Fingers must not reach the coils of a spring that a therapist can touch through an opening in a patient lift. Design the guard.

The spring hangs below a shelf. Measured down from its upper seat, its lower end moves between 155 and 295 mm. It is 43 mm across, and it stands on a sliding foot 44 mm across and 6 mm thick that moves with that end. The shelf offers a round recess for the guard, 50.2 mm in diameter and 12 mm deep, whose floor is the spring's upper seat. The nearest neighbour is the lift's column, whose surface is 37.5 mm from the spring's axis.

The guard carries no load beyond a hand's push, and should not rattle or grind if the foot brushes it. Indoor use. Two per machine: 200 a year.

A plain length of ABS tube does this, sawn square at both ends. At 200 a year a moulding tool has nothing to add to a shape without features.

The recess sets the outside diameter at 50 mm, leaving 0.2 mm for glue. A 2 mm wall gives a 46 mm bore. The foot then runs with 1 mm of clearance all round and the spring with 1.5 mm. If the foot touches, it slides on smooth plastic.

The length follows from the lowest position: 295 mm of spring plus the 6 mm foot is 301 mm. At 310 mm the tube still covers the foot by 9 mm, so no gap opens at the bottom. The upper 12 mm sits in the recess.

Its outer surface stays 12.5 mm clear of the lift's column.

CAD program (build123d, mm):

```python
"""Spring tube."""

from build123d import *

SPRING_L = 270
SPRING_TUBE_D, SPRING_TUBE_WALL, SPRING_TUBE_L = 50, 2, SPRING_L + 40


def half_section(points, ease=0.3):
    """The (radius, z) outline of a round piece, with its square outside corners chamfered."""
    ps = [Vector(r, 0, z) for r, z in points]
    sense = sum(a.cross(b).Y for a, b in zip(ps, ps[1:] + ps[:1]))
    out = []
    for a, b, c in zip(ps[-1:] + ps[:-1], ps, ps[1:] + ps[:1]):
        u, v = b - a, c - b
        square = abs(u.dot(v)) < 1e-6 and u.cross(v).Y * sense > 0
        out += [b - u.normalized() * ease, b + v.normalized() * ease] if ease and square and b.X > 0 and min(u.length, v.length) > 2.5 * ease else [b]
    return Face(Wire.make_polygon(out))


def ring_section(bore, outside, low, high, ease=0.3):
    return half_section([(bore / 2, low), (outside / 2, low), (outside / 2, high), (bore / 2, high)], ease)


bore = SPRING_TUBE_D - 2 * SPRING_TUBE_WALL
outside = SPRING_TUBE_D
low = -SPRING_TUBE_L
high = 0
ease = 0

with BuildPart() as part:
    revolve(ring_section(bore, outside, low, high, ease), Axis.Z)

result = part.part
```
